Design the cover over a spraying drone's electronics. A tank passes through its middle, and whatever is spilled at the filler must run down the tank's side, never under the cover. Heights are from the deck's top; x is right, y aft.

The tank is 150 × 330 mm in plan. Round it, on the deck, lies a foam strip 4 mm thick and 7 mm wide with a 154 × 336 mm opening (corner radius 42); squeeze it to 2.6 mm. The outer edge meets a ring 11 mm up, 208 mm in radius, whose locating lip is 205.5 mm in radius and 3 mm high. Four screw posts end 15 mm up at radius 193, at 30°, 150°, 210° and 330°, for 2.9 mm tapping screws from below.

Two satellite receivers, 58 mm across and 31 mm high, stand at (±110, −118). Folded propeller blades pass 255 mm from the centre. Sun, rain, chemicals. 1,000 a year.

Satellite receivers sit underneath, so the cover can't be metal. ASA lets their signals through and stands the sun, and injection moulding gives dome and funnel in one piece.

The outline is a two-step dome, 208 mm in radius at the seam, with a 2.2 mm wall. That is flush with the ring below and well inside the folded blades. The shoulder stays high enough near the edge to clear both receivers.

A funnel drops from the dome round the tank and ends 2.6 mm above the deck, where its edge presses into the foam strip. Spilled liquid therefore stays on the tank's side of a closed wall. The funnel widens upward by 0.7° a side, so it releases from the mould.

Four bosses hang from the roof to the screw posts. Each has a 2.45 mm pilot hole 15 mm deep, so the screws form their own thread and no inserts are needed. The rim drops over the locating lip with about 0.25 mm of room.

The part in CadQuery (millimetres):

```python
"""Canopy. Heights count from a plane 18 mm below the deck's top."""

from math import cos, radians, sin, tan
import cadquery as cq

DRAFT = 0.7
PILOT_29 = 2.3  # for thread-forming screws 2.9
DECK_Z, DECK_T = 15.5, 2.5
DECK_TOP = DECK_Z + DECK_T
WELL_PLAY = (2, 3)
TANK_UPPER = (150, 330, 40)  # width, length, corner radius
WELL = (TANK_UPPER[0] + 2 * WELL_PLAY[0], TANK_UPPER[1] + 2 * WELL_PLAY[1], TANK_UPPER[2] + WELL_PLAY[0])
SHELL_T = 2.2
CANOPY_R, SEAM_Z, RIM_H = 208, 29, 4
SHOULDER = [(200, 49), (181, 57), (155, 63.5)]
DOME = [(134, 77), (104, 87), (0, 93)]
CANOPY_SCREW_R, CANOPY_SCREW_ANGLES, CANOPY_BOSS_Z = 193, (30, 150, 210, 330), 33
GASKET_FITTED = 2.6
GASKET_LAND = 0.4


def polar(r, t, angle):
    """The point r out along a bearing and t to its left."""
    a = radians(angle)
    return r * cos(a) - t * sin(a), r * sin(a) + t * cos(a)


def slope(angle):
    return tan(radians(angle))


def plan(size, grow=0):
    """A rounded rectangle (width, length, radius), grown all round."""
    return cq.Sketch().rect(size[0] + 2 * grow, size[1] + 2 * grow).vertices().fillet(size[2] + grow)


def pin(d, height, draft=DRAFT):
    """A drafted boss or cored hole, d across at its foot."""
    return cq.Solid.makeCone(d / 2, d / 2 - height * slope(draft), height)


CANOPY_SCREWS = [polar(CANOPY_SCREW_R, 0, a) for a in CANOPY_SCREW_ANGLES]


def dome_line():
    """The canopy's outline from below the seam to the crown: rim, shoulder and dome."""
    rim = cq.Edge.makeLine(cq.Vector(CANOPY_R + 0.2, SEAM_Z - 10), cq.Vector(CANOPY_R - 0.08, SEAM_Z + RIM_H))
    shoulder = cq.Edge.makeSpline(
        [rim.endPoint(), *[cq.Vector(*p) for p in SHOULDER]],
        tangents=[rim.tangentAt(1), cq.Vector(-1, 0.22)],
    )
    top = cq.Edge.makeSpline(
        [shoulder.endPoint(), *[cq.Vector(*p) for p in DOME]],
        tangents=[cq.Vector(-1, 0.85), cq.Vector(-1, 0)],
    )
    return rim, shoulder, top


def inset_point(edge, k, inset):
    """The point at the fraction k of an edge's length, moved to its left."""
    p, t = edge.positionAt(k), edge.tangentAt(k)
    return cq.Vector(p.x - t.y * inset, p.y + t.x * inset)


def dome(inset):
    """The canopy's outer body, or the room under it."""
    rim, shoulder, top = [[inset_point(e, k / 8, inset) for k in range(9)] for e in dome_line()]
    crease = (shoulder[-1] + top[0]) * 0.5
    side = (shoulder[0] - rim[0]).normalized()
    return (
        cq.Workplane("XZ")
        .moveTo(rim[0].x, rim[0].y)
        .lineTo(shoulder[0].x, shoulder[0].y)
        .spline([*shoulder[1:-1], crease], tangents=[side, cq.Vector(-1, 0.22)], includeCurrent=True)
        .spline(top[1:], tangents=[cq.Vector(-1, 0.85), cq.Vector(-1, 0)], includeCurrent=True)
        .lineTo(0, rim[0].y)
        .close()
        .revolve(360, (0, 0, 0), (0, 1, 0))
    )


def collar(grow, z=DECK_TOP + GASKET_FITTED):
    """The funnel round the tank, which leads spills down past the electronics."""
    foot, head = [
        plan(WELL, GASKET_LAND + grow + h * slope(DRAFT)).moved(cq.Location(cq.Vector(0, 0, h))) for h in (0, 100)
    ]
    return cq.Workplane("XY", origin=(0, 0, z)).placeSketch(foot, head).loft()


def make_canopy():
    screws = cq.Workplane("XY", origin=(0, 0, CANOPY_BOSS_Z)).pushPoints(CANOPY_SCREWS)
    hanging = cq.Location(cq.Vector(0, 0, 25), cq.Vector(1, 0, 0), 180)
    bosses = screws.eachpoint(pin(6.5, 25).moved(hanging), True)
    pilots = screws.eachpoint(pin(PILOT_29 + 0.15, 15, 0.6), True)

    room = dome(SHELL_T).cut(collar(SHELL_T)).cut(bosses)
    below_seam = (
        cq.Workplane("XY", origin=(0, 0, SEAM_Z))
        .circle(CANOPY_R + 5)
        .circle(CANOPY_R - 10)
        .extrude(-20)
    )
    return dome(0).cut(room).cut(collar(0)).cut(below_seam).cut(pilots)


result = make_canopy()
```
